This piece reaches round a wheelchair's brake disc, holds the outboard pad and carries the brake cylinder on the inboard side. The datum is the pad's centre on the disc's outboard face. The pad is 18 mm across and 4 mm thick, with a 6 mm press-in stud 4 mm long; the disc's edge is 10 mm from the datum, away from the axle. The cylinder's foot lies 9 mm inboard, with two M6 screws 39 mm from the datum and 7.5 mm each side, reaching 16 mm in. Two 8 mm guide pins stand at the same 39 mm, 22 mm each side, between a bracket face 16 mm outboard and pin heads 14 mm inboard. The jaw must slide 1 mm outboard and 5 mm inboard. The pads push it apart with 850 N, and friction drags it sideways with 570 N. It gets splashed; 20 a year.

The pins leave 30 mm between bracket and heads, and the jaw needs 6 mm of travel, so it can be 24 mm deep. That also brings its bridge up to the cylinder's foot.

It is milled from 6061-T6 as an L: an 11 mm plate behind the pad and a bridge over the disc's edge. The bridge starts 14 mm from the pad's centre, 4 mm clear of the disc.

The plate is 60 mm wide. At the bridge it sees 850 N × 14 mm = 11.9 N·m, only about 10 MPa, so it stays stiff and the pad stays square.

The cylinder tries to lever its screws out: 850 × 48 / 9 is 4.5 kN for the two. The 16 mm of engaged thread takes that in aluminium.

The guide bores are 8.3 mm and run the full 24 mm, so the jaw slides freely but can't tip far. The pad's stud is pressed into a through hole, so a worn pad can be driven out from behind.

The model, in build123d:

```python
"""Caliper jaw.

The origin lies on the jaw's outboard face, in line with the pad's centre and 15 mm outboard of the brief's datum.
x points toward the axle and z inboard.
"""

from typing import NamedTuple
from build123d import *

Z = Vector(0, 0, 1)
BASE = (Align.CENTER, Align.CENTER, Align.MIN)
COARSE = {4: 0.7, 5: 0.8, 6: 1.0, 8: 1.25, 12: 1.75}
A_HOUSING = 140
ADAPTER_FACE = 18
PAD_T = 4
PAD_STUD = 6
A_DISC = A_HOUSING - ADAPTER_FACE
A_JAW, A_CYLINDER = 137, 113
CALIPER_HALF = 30
CALIPER_BACK = -48
BRIDGE = -14
CALIPER_BOLTS, GUIDE_PINS = [(-39, -7.5), (-39, 7.5)], [(-39, -22), (-39, 22)]
GUIDE_BORE = 8.3


class Drilled(NamedTuple):
    """A hole. With a pitch it is tapped to its depth; a blind one is drilled on for `beyond` and ends in the drill's point."""
    at: tuple
    along: Vector
    d: float
    depth: float
    pitch: float = 0
    beyond: float = 0

    @property
    def core(self):
        return round(self.d - self.pitch + 0.001, 1) if self.pitch else self.d


def tapped(at, along, d, depth, blind=True):
    return Drilled(at, along, d, depth, COARSE[d], 3 * COARSE[d] * blind)


def drill(holes):
    for hole in holes:
        with Locations(Plane(hole.at, z_dir=hole.along)):
            Cylinder(hole.d / 2, hole.depth, align=BASE, mode=Mode.SUBTRACT)
            if hole.beyond:
                Cylinder(hole.core / 2, hole.depth + hole.beyond, align=BASE, mode=Mode.SUBTRACT)
                with Locations((0, 0, hole.depth + hole.beyond)):
                    Cone(hole.core / 2, 0, 0.3 * hole.core, align=BASE, mode=Mode.SUBTRACT)


def outline(corners, plane=Plane.XY):
    """A polygon; a corner with a third number is rounded to that radius."""
    with BuildSketch(plane) as sketch:
        Polygon(*[corner[:2] for corner in corners], align=None)
        for corner in corners:
            if len(corner) > 2:
                fillet(sketch.vertices().sort_by_distance((*corner[:2], 0))[0], corner[2])
    return sketch.sketch


def block(x, y, z, mode=Mode.ADD):
    with Locations((x[0], y[0], z[0])):
        Box(x[1] - x[0], y[1] - y[0], z[1] - z[0], align=Align.MIN, mode=mode)


JAW_T, JAW_HEIGHT = A_JAW - A_DISC - PAD_T, A_JAW - A_CYLINDER
JAW_HOLES = [Drilled((x, y, JAW_HEIGHT), -Z, GUIDE_BORE, JAW_HEIGHT) for x, y in GUIDE_PINS] + \
            [tapped((x, y, JAW_HEIGHT), -Z, 6, 18) for x, y in CALIPER_BOLTS]
JAW_PAD_HOLE = Drilled((0, 0, JAW_T), -Z, PAD_STUD, JAW_T)

with BuildPart() as jaw:
    extrude(outline([(CALIPER_BACK, -CALIPER_HALF), (12, -CALIPER_HALF, 14), (12, CALIPER_HALF, 14), (CALIPER_BACK, CALIPER_HALF)]), JAW_T)
    block((CALIPER_BACK, BRIDGE), (-CALIPER_HALF, CALIPER_HALF), (0, JAW_HEIGHT))
    drill([*JAW_HOLES, JAW_PAD_HOLE])

result = jaw.part
```
